Three greased pivots on a robot arm each need a closure that keeps washdown spray out and lets fresh grease in through an M6 nipple. The housing ends in a flat face of Ø108 mm with a Ø68 bore and six M6 threads on Ø90. Inside, a bearing's outer ring is pressed in with its front 12 mm below the face, and the closure must not push on it. The bearing's cage needs Ø65 free. A locknut of Ø52 turns in the middle, and the pin's end stands 2 mm proud of the face. The closure comes off for bearing work, although sealant bonds it. With three on each robot, 900 are made a year.

Nothing presses on this cap but grease, so it is plain C45, turned and painted.

A spigot of Ø67.84 centres it in the Ø68 bore. It is 11 mm long and so stops 1 mm short of the outer ring. The recess is Ø65, which clears the cage and the locknut. It runs 4 mm into the flange and leaves 2 mm in front of the pin's end.

The flange is Ø104 and 10 mm thick. Six M6 screws sit in counterbores 6.5 mm deep, with 3.5 mm of steel under their heads. Two more M6 threads on the same circle take jacking screws, which break the sealant's hold without a lever on the painted face.

A central boss, Ø14 and 3 mm high, gives the nipple's thread more length. Its hole opens into the recess, so grease enters behind the bearing.

The model, in build123d:

```python
"""Pivot cap."""

import math
from collections import namedtuple
from build123d import *

CAP_PLAY = 0.16  # comes off the spigot of a cap or cover
FINE_BREAK = 0.3
EDGE_BREAK = 0.4
PITCH = {3: 0.5, 4: 0.7, 5: 0.8, 6: 1, 8: 1.25, 10: 1.5, 12: 1.75, 16: 2, 20: 2.5, 24: 3}
TAP_DRILL = {3: 2.5, 4: 3.3, 5: 4.2, 6: 5, 8: 6.8, 10: 8.5, 12: 10.2, 16: 14, 20: 17.5, 24: 21}
CLEAR = {3: 3.4, 4: 4.5, 5: 5.5, 6: 6.6, 8: 9, 10: 11, 12: 13.5, 16: 17.5, 20: 22}
HEAD = {3: 5.5, 4: 7, 5: 8.5, 6: 10, 8: 13, 10: 16, 12: 18, 16: 24}  # ISO 4762
Taper = namedtuple("Taper", "code bore od width cup grams corner", defaults=(0.8,))
BEARING_25, BEARING_40 = Taper(32005, 25, 47, 15, 11.5, 115), Taper(32008, 40, 68, 19, 14.5, 270)
Cap = namedtuple("Cap", "d thick circle screws screw spigot")
ROD_CAP = Cap(76, 9, 62, 4, 5, 8)
PIVOT_CAP = Cap(104, 10, 90, 6, 6, 11)
NIPPLE_BOSS = (14, 3)  # diameter, height
CAGE_ROOM = {47: 44, 68: 65}  # by a bearing's outside: the bore of the cap that faces its outer ring's front, clear of the cage
CENTRE = ((0, 0),)


def polar(radius, angle, about=(0, 0)):
    return (about[0] + radius * math.cos(math.radians(angle)), about[1] + radius * math.sin(math.radians(angle)))


def circle(d, count, start=0):
    return tuple(polar(d / 2, start + 360 * k / count) for k in range(count))


def corners(x, y):
    return ((x, y), (-x, y), (-x, -y), (x, -y))


def cap_screws(cap):
    return circle(cap.circle, cap.screws, 45 if cap.screws == 4 else 0)


def up(z, x=0, y=0):
    return Plane((x, y, z), (1, 0, 0), (0, 0, 1))


def contour(points):
    """A closed wire through corners (x, y), or (x, y, radius) where they are rounded."""
    ends = []
    for before, here, after in zip([points[-1], *points], points, [*points[1:], points[0]]):
        corner, radius = Vector(here[:2]), here[2] if len(here) > 2 else 0
        back, on = (Vector(before[:2]) - corner).normalized(), (Vector(after[:2]) - corner).normalized()
        if radius:
            half = math.radians(back.get_angle(on)) / 2
            ends.append((corner + back * (radius / math.tan(half)), corner + (back + on).normalized() * (radius / math.sin(half) - radius), corner + on * (radius / math.tan(half))))
        else:
            ends.append((corner,))
    edges = []
    for here, after in zip(ends, [*ends[1:], ends[0]]):
        if len(here) > 1:
            edges.append(Edge.make_three_point_arc(*here))
        edges.append(Edge.make_line(here[-1], after[0]))
    return Wire(edges)


def outline(points, plane=Plane.XY):
    face = Face(contour(points))
    return plane * (face if face.normal_at().Z > 0 else Face(contour(points[::-1])))


def prism(points, low, high, plane=Plane.XY):
    return Solid.extrude(outline(points, plane.offset(low)), plane.z_dir * (high - low))


def spun(points, plane=Plane.XY, angle=360):
    """A half section (radius, height), revolved about the plane's normal."""
    return plane * Solid.revolve(outline(points, Plane.XZ), angle, Axis.Z)


Cut = namedtuple("Cut", "kind name plane spots d depth free lead arc", defaults=(0, 0, None))
DRILL_POINT, JIG_POINT = math.tan(math.radians(20)), math.tan(math.radians(31))  # points of 140 and 118 degrees
PAD_CORNER = 8
POINT_CLEAR = 0.5  # the chamfer mill's point runs so far beside the edge that it breaks


def drilled(name, plane, spots, d, depth):
    return Cut("drill", name, plane, spots, d, depth)


def tapped(name, plane, spots, d, depth):
    return Cut("tap", name, plane, spots, d, depth)


def countersunk(name, plane, spots, d, size=EDGE_BREAK, arc=None, inside=POINT_CLEAR):
    """The chamfer in the mouths of holes. inside: how far the cutter's point runs from the wall."""
    return Cut("mouth", name, plane, spots, d, size + inside, d, size, arc)


def sunk(name, plane, spots, screw, through, deep=None):
    """Clearance holes with counterbores for socket cap screws."""
    return [drilled(name, plane, spots, CLEAR[screw], through + 0.5),
            Cut("sink", name + " heads", plane, spots, HEAD[screw] + 1, deep or screw + 0.5, CLEAR[screw])]


def pilot(cut):
    """Diameter and full depth of what is drilled for a hole."""
    if cut.kind == "tap":
        return TAP_DRILL[cut.d], cut.depth + 2 * PITCH[cut.d]
    return (cut.d - 0.3, cut.depth + 1.5) if cut.kind == "ream" else (cut.d, cut.depth)


def point_circle(cut):
    """The radius on which the chamfer mill's point runs."""
    return cut.d / 2 + (cut.depth - cut.lead) * (1 if cut.kind == "edge" else -1)


def swarf(cut):
    """What a feature takes away, at each of its spots."""
    if cut.kind == "pad":
        tool = prism([(*p, PAD_CORNER) for p in corners(cut.d[0] / 2, cut.d[1] / 2)], -cut.depth, 0)
    elif cut.kind == "rim":
        tool = spun([(cut.d / 2, 0), (cut.free / 2, 0), (cut.free / 2, -cut.depth), (cut.d / 2, -cut.depth)])
    elif cut.kind in ("edge", "mouth"):
        r, (start, end) = point_circle(cut), cut.arc or (0, 360)
        inner = [(r - cut.depth, 0)] if cut.kind == "edge" or cut.arc else [(0, -cut.depth), (0, 0)]
        tool = spun([*inner, (r + cut.depth, 0), (r, -cut.depth)], Plane.XY.rotated((0, 0, start)), end - start)
    elif cut.kind in ("drill", "jig", "ream", "tap"):
        d, depth = pilot(cut)
        mouth = [(cut.d / 2, 0), (cut.d / 2, -cut.depth), (d / 2, -cut.depth)] if d < cut.d else [(d / 2, 0)]
        tool = spun([(0, 0), *mouth, (d / 2, -depth), (0, -depth - (JIG_POINT if cut.kind == "jig" else DRILL_POINT) * d / 2)])
    else:
        mouth = [(cut.d / 2 + cut.lead, 0), (cut.d / 2, -cut.lead)] if cut.lead else [(cut.d / 2, 0)]
        tool = spun([(0, 0), *mouth, (cut.d / 2, -cut.depth), (0, -cut.depth)])
    return [Location(cut.plane) * Pos(*spot) * tool for spot in cut.spots]


def machine(cuts):
    """Cuts the features from the part that is being built."""
    add([shape for cut in cuts if cut.kind != "core" for shape in swarf(cut)], mode=Mode.SUBTRACT)


Turned = namedtuple("Turned", "outside inside cuts grooves threads fillets", defaults=((), (), (), (), ()))


def half_section(piece):
    """The corners (radius, z) of a turned piece: up the outside, down the inside."""
    inside = piece.inside or [(0, piece.outside[0][1]), (0, piece.outside[-1][1])]
    ring = [(Vector(d / 2, z), c[0] if c else 0) for d, z, *c in [*piece.outside, *reversed(inside)]]
    points = []
    for (before, _), (here, c), (after, _) in zip([ring[-1], *ring], ring, [*ring[1:], ring[0]]):
        points += [here + (other - here).normalized() * c for other in (before, after)] if c else [here]
    return [(round(p.X, 4), round(p.Y, 4)) for p in points]


def fillet_at(piece, corner):
    return next((radius for *other, radius in piece.fillets if math.dist(corner, other) < 0.001), 0)


def flange_outside(cap):
    return [(cap.d, 0, 0.5), (cap.d, cap.thick, 1), (NIPPLE_BOSS[0], cap.thick), (NIPPLE_BOSS[0], cap.thick + NIPPLE_BOSS[1], 0.5)]


def flange_cuts(cap):
    face, jacks = up(cap.thick), circle(cap.circle, 2, 0 if cap.screws == 4 else 90)
    return [*sunk("screws", face, cap_screws(cap), cap.screw, cap.thick), countersunk("screws", face, cap_screws(cap), HEAD[cap.screw] + 1, FINE_BREAK),
            tapped("jacking holes", face, jacks, cap.screw, cap.thick + 2.5 * PITCH[cap.screw]), countersunk("jacking holes", face, jacks, cap.screw, FINE_BREAK)]


def nipple_thread(cap):
    return tapped("nipple", up(cap.thick + NIPPLE_BOSS[1]), CENTRE, 6, 11)


def closed_cap(cap, bearing, recess):
    top = cap.thick + NIPPLE_BOSS[1]
    return Turned([(bearing.od - CAP_PLAY, -cap.spigot, 0.5), (bearing.od - CAP_PLAY, 0), *flange_outside(cap)],
                  [(recess, -cap.spigot, 0.3), (recess, 4), (0, 4), (0, top)], [nipple_thread(cap), *flange_cuts(cap)])


PIVOT_CAP_SHAPE, ROD_CAP_SHAPE = (closed_cap(cap, bearing, CAGE_ROOM[bearing.od]) for cap, bearing in ((PIVOT_CAP, BEARING_40), (ROD_CAP, BEARING_25)))
piece = PIVOT_CAP_SHAPE

with BuildPart() as part:
    revolve(outline([(r, z, fillet_at(piece, (2 * r, z))) for r, z in half_section(piece)], Plane.XZ))
    for d, low, high in piece.grooves:
        revolve(outline([(d / 2, low), (d / 2 + 4, low), (d / 2 + 4, high), (d / 2, high)], Plane.XZ), mode=Mode.SUBTRACT)
    if piece.cuts:
        machine(piece.cuts)

result = part.part
```
